Please design the runner that a 25 kg spraying drone stands on; there is one under each pair of legs.

Measure from the runner's middle. The legs meet it 58 mm to either side. Their clamps are bored for 20 mm and grip from 36 to 80 mm out. A rubber foot, also bored for 20 mm, pushes over 40 mm of each end and carries the load on the ground. The centres of the two feet must be at least 375 mm apart, so that the craft doesn't tip on a slope.

A hard landing puts 270 N on each foot. The runner lies in wet grass, mud and spilt pesticide, and every gram counts against the payload. Quantity: 20,000 a year.

Feet and clamps ask for a plain 20 mm round. A tube gives the bending strength for the least mass, and with nothing to drill it only needs sawing.

I make it 456 mm long. With 40 mm inside each foot, the feet's centres are 416 mm apart.

The worst section is at the clamp's outer edge, 80 mm from the middle, while the load acts at 208 mm: 270 N x 128 mm = 34.6 N m. A 1 mm wall has a section modulus of 270 mm³, so the stress is 128 MPa. Aluminium 6061-T6 yields at 240 MPa, which leaves a factor of 1.9. The runner weighs 74 g.

The ends are brushed so they don't cut the rubber, and the tube is anodised black against mud and chemicals.

The model, in build123d:

```python
"""Skid."""

from build123d import *

SKID_D = 20
SKID_L = 456
LEG_WALL = 1
Z = Vector(0, 0, 1)


def box(x0, x1, y0, y1):
    return [(x0, y0), (x1, y0), (x1, y1), (x0, y1)]


def sketch(points, r=0, plane=Plane.XY):
    with BuildSketch(plane) as outline:
        Polygon(*points, align=None)
        if r:
            fillet(outline.vertices(), r)
    return outline.sketch


def turned(profile, at=(0, 0, 0), way=Z, mode=Mode.ADD):
    """A (radius, height) profile revolved about an axis, at one point or at each of a list."""
    across = Plane((0, 0, 0), z_dir=way).x_dir
    planes = [Plane(p, x_dir=across, z_dir=across.cross(way)) for p in (at if isinstance(at, list) else [at])]
    add([Solid.revolve(sketch(profile, plane=plane).face(), 360, Axis(plane.origin, way)) for plane in planes], mode=mode)


def tube(d, wall, z0, z1):
    turned(box(d / 2 - wall, d / 2, z0, z1))


with BuildPart() as skid:
    tube(SKID_D, LEG_WALL, -SKID_L / 2, SKID_L / 2)

result = skid.part
```
